Design the running tyre of a small guide roller for a pen plotter's carriage.

- Track: a slot in anodised aluminium profile, 9.2 mm wide at the face, with 45° flanks narrowing to 6.3 mm at 1.45 mm depth.
- The roller's axle is square to the slot's length and stands 6 mm off the profile's face.
- It turns on two ball bearings, 5 x 10 x 4, with a loose shim of 5.1 x 8 x 1 between their inner rings. An M5 screw is pushed through all three by the buyer, blind.
- Load: about 15 N along the axle, and as much radially, at 83 mm/s.
- Dry running, quiet, no marks on the track.
- Yearly need 2,400.

Dry, quiet running on anodised aluminium points to acetal, and a ring with this section is a quick turned part from rod, with no mould to pay for.

The flanks are at 45° like the track's. The tread is 6 mm wide, so it enters the 6.3 mm opening and only the flanks touch. For those flanks to meet with the axle 6 mm off the face, the radius is 6 + 4.6 − 3 = 7.6 mm, which gives 15.2 mm across. The width is 8.8 mm.

Each bearing presses into a 9.92 mm seat, 0.08 under its size, with a 0.3 mm lead-in. Between the seats I leave a rib 1 mm wide, as thick as the shim, so both bearings find their depth. Its bore is 8.5 mm: the 8 mm shim can drop only 0.25 mm off centre, where the screw's tapered tip still picks it up.

CAD program (build123d, mm):

```python
"""Roller tyre."""

from build123d import *

TYRE_D = 15.2
TYRE_W = 8.8
TYRE_FLAT = 6
TYRE_SEAT = 9.92  # press fit on the bearings
TYRE_RIB_D = 8.5  # keeps the shim between the bearings within reach of the axle's tip
LEAD_IN = 0.3
SHIM = (5.1, 8, 1)  # bore, outside, thickness
TYRE_SIDE_D = TYRE_D - (TYRE_W - TYRE_FLAT)
tread = [(TYRE_D / 2, TYRE_FLAT / 2)]

half = [(TYRE_RIB_D / 2, SHIM[2] / 2), (TYRE_SEAT / 2, SHIM[2] / 2), (TYRE_SEAT / 2, TYRE_W / 2 - LEAD_IN), (TYRE_SEAT / 2 + LEAD_IN, TYRE_W / 2),
        (TYRE_SIDE_D / 2, TYRE_W / 2), *tread]
with BuildPart() as tyre:
    with BuildSketch(Plane.XZ):
        Polygon(*half, *[(r, -z) for r, z in reversed(half)], align=None)
    revolve(axis=Axis.Z)

result = tyre.part
```
